We need 20 of these a year. Four of them carry a small field rover's equipment deck above its chassis plate, one near each corner.

Take the top of the plate as datum. The deck's underside lies 40 mm above it. On the post's axis the 2 mm plate has a 3.4 mm hole and the 4 mm deck a 4.0 mm hole, both for M3 screws 10 mm long. The axis is 9 mm in from two edges of the plate, and the post should not stand out past them.

The deck comes off by hand whenever someone works on the electronics, so the upper joint is opened often. At worst a post sees 20 N of pull along its axis and 5 N sideways at the top. It works outdoors, in dust and splashes.

The load is small: 5 N x 40 mm = 200 N mm at the foot. What matters is a square seat at both ends and threads that last. I use 15 x 15 mm T-slot profile in 6063-T6, sawn to 40 mm, so only the ends need work.

A 15 mm section on an axis 9 mm from the edges stays 1.5 mm inside them. It also gives a wide foot: the 200 N mm tilts it over a 7.5 mm half-width, which puts only 27 N into the lower screw, or 47 N with the pull.

The 2.5 mm core hole is the tapping size for M3. Each end is tapped 10 mm deep. The lower screw enters 10 - 2 = 8 mm and the upper one 10 - 4 = 6 mm, so neither bottoms. Metal threads suit a joint that is opened often.

CAD program (build123d, mm):

```python
"""Corner post."""

from build123d import *

UP = (Align.CENTER, Align.CENTER, Align.MIN)
POST_W = 15
POST_H = 40
POST_SLOT, POST_LIP, POST_CHAMBER, POST_CORE, POST_CORNER = 3, 1.2, 5.6, 6.6, 1.5
POST_CORE_HOLE, POST_TAP_DEPTH = 2.5, 10


def post_sketch():
    """1515 profile with a T-slot in each face."""
    face, lip, core = POST_W / 2, POST_W / 2 - POST_LIP, POST_CORE / 2
    half = [(face + 1, POST_SLOT / 2), (lip, POST_SLOT / 2), (lip, POST_CHAMBER / 2), (core + 1, POST_CHAMBER / 2), (core, POST_CHAMBER / 2 - 1)]
    with BuildSketch() as section:
        RectangleRounded(POST_W, POST_W, POST_CORNER)
        with PolarLocations(0, 4):
            Polygon(*half, *[(x, -y) for x, y in reversed(half)], align=None, mode=Mode.SUBTRACT)
    return section.sketch


section = post_sketch()
with BuildPart() as post:
    extrude(section, amount=POST_H)
    Cylinder(POST_CORE_HOLE / 2, POST_H, align=UP, mode=Mode.SUBTRACT)
    with Locations((0, 0, 0), (0, 0, POST_H - POST_TAP_DEPTH)):
        Cylinder(1.5, POST_TAP_DEPTH, align=UP, mode=Mode.SUBTRACT)  # M3

result = post.part
```
